Each mecanum wheel of a small robot car has eight free-running rollers. This is the hard inside of one roller: it turns on the pin and carries a soft tread.

- Pin: steel, 1.5 mm in diameter, fixed at both ends, not lubricated.
- Two flat seats, square to the pin and 22 mm apart, take end thrust of up to 3 N. The core must reach them, not the tread.
- Tread: a soft barrel 21 mm long, 9.4 mm thick in the middle and 6.8 mm at its ends. It must neither creep along the core nor come loose.
- Load across the pin is 3.3 N, at up to about 3,000 rpm when the car runs sideways.
- Dry indoor floors, with some dust.
- 32 per car, 32,000 a year.

PP can run dry on steel at this load: even if only 4 mm of the bore bears, 3.3 N over 1.5 x 4 mm is 0.55 MPa. At 3,000 rpm the 1.7 mm bore slides at 0.27 m/s, which makes 0.15 MPa m/s. That would be too much for plain PP without a pause, but each roller bears on the floor for only about an eighth of the wheel's turn, so the mean is about 0.02 MPa m/s. When the car runs diagonally, though, two wheels stand still and one roller of each carries the load all the time, at up to 1,500 rpm: 0.07 MPa m/s without a pause, which plain PP may stand only in short runs. Its wear has to be tested, at full speed sideways and diagonally too. It also bonds to a TPE tread moulded over it, so one material serves both faces. At 32,000 a year it is injection moulded.

The core is 21.5 mm long, which leaves 0.25 mm of play at each end and stands 0.25 mm proud of the tread, so hard plastic meets the seats. A pin from each mould half forms the bore, and the two meet in the middle. The bore is therefore 1.7 mm there and widens to 1.9 mm near its mouths, which have a lead-in for the steel pin.

The outside tapers from 3.9 to 3.6 mm and leaves room for tread even at the thin ends. A collar 4.8 mm in diameter and 2 mm long stands at the middle. It keys the tread against creeping endwise, and the mould parts on it.

The model, in build123d:

```python
"""Roller core."""

from build123d import *

CORE_L, CORE_D, CORE_END_D, CORE_BORE = 21.5, 3.9, 3.6, 1.7
CORE_MOUTH = CORE_BORE + 0.2  # drafted from the middle
CORE_COLLAR_D, CORE_COLLAR_L = 4.8, 2  # keys the tread
LEAD_IN = 0.3

with BuildPart() as core:
    with BuildSketch(Plane.XZ):
        Polygon((CORE_BORE / 2, 0), (CORE_COLLAR_D / 2, 0), (CORE_COLLAR_D / 2 - 0.1, CORE_COLLAR_L / 2), (CORE_D / 2, CORE_COLLAR_L / 2),
                (CORE_END_D / 2, CORE_L / 2), (CORE_MOUTH / 2 + LEAD_IN, CORE_L / 2), (CORE_MOUTH / 2, CORE_L / 2 - LEAD_IN), align=None)
        mirror(about=Plane.XZ)
    revolve(axis=Axis.Z)

result = core.part
```
